On a crane's lifting carriage a rope runs round a sheave that stands in front of two posts. Hands must be kept from reaching in from the side to the rope and the sheave's upper part.

Positions are from the posts' front face (forward) and the carriage's middle (sideways):
- Posts: outer faces at ±440 mm, reaching 194 mm back. Each has three tapped M6 holes 44 mm behind the front face, 245 mm apart.
- Sheave: 36 to 96 mm forward. Its axis is 385 mm below the posts' middle holes and 84 mm to one side; its rim has a radius of 262 mm.
- Cover the posts' sides from 280 mm below to 280 mm above the middle hole.
- Stand out no more than 8 mm from the posts' sides.
- Withstand a 250 N push at the front corner.
- Removable for rope inspection; 40 a year, one for each side.

One bend does the job. A sheet lies on the post's side, runs 112 mm past its front face, which is 16 mm beyond the sheave, and turns inward for 130 mm. On the side where the rim comes nearest, that flange overlaps it by 12 mm at the guard's lower edge; on the other it closes only the corner.

I use 2 mm DC01, laser-cut, folded with an inside radius of 2 and painted. A 250 N push at the front corner bends the 560 mm tall sheet at the post's edge: 250 × 112/373 = 75 MPa, about half the yield.

The three 6.6 mm holes are symmetrical about mid-height. Turned upside down, the same piece therefore fits the other post, so there is one drawing, one program and one spare. Three M6 screws free it for inspection.

The part in OpenSCAD (millimetres):

```openscad
/*
Sheave guard, as it sits on the post at negative y, where the rim comes nearest.

X points forward, with the posts' front face at x = 834; y = 0 is the carriage's middle, and z = 0 the height of the middle hole.
*/

$fn = 96;

eps = 0.1;
CLEAR_6 = 6.6;  // clearance hole for M6, to ISO 273
SHEAVE_BEARING_W = 22;  // 6212
POST_Y = [320, 440];
SPACER_W = 16;
HUB_W = 2 * SHEAVE_BEARING_W + SPACER_W;
FALL_X = 900;
POCKET_W = HUB_W + 2 * SPACER_W;
GUARD_H = 560;
GUARD_SCREWS = [for (z = [-245, 0, 245]) [790, z]];

thickness = 2;
radius = 2;  // inside the bend
y = POST_Y[1] + 2;
front = FALL_X + POCKET_W / 2;

function arc(centre, r, from, to, steps = $fn / 4) =
    [for (i = [0:steps])
        let (a = from + (to - from) * i / steps)
        centre + r * [cos(a), sin(a)]];

// Bent sheet: the outer face runs along -y, then up the front.
module folded() {
    outer = radius + thickness;
    bend = [front - outer, outer - y];
    polygon(concat(
        [[765, -y]],
        arc(bend, outer, -90, 0),
        [[front, 130 - y], [front - thickness, 130 - y]],
        arc(bend, radius, 0, -90),
        [[765, thickness - y]]
    ));
}

module holes(d, spots) {
    for (s = spots)
        translate([s[0], -y - eps, s[1]])
            rotate([-90, 0, 0])
                cylinder(d = d, h = thickness + 2 * eps);
}

difference() {
    linear_extrude(height = GUARD_H, center = true) folded();
    holes(CLEAR_6, GUARD_SCREWS);
}
```
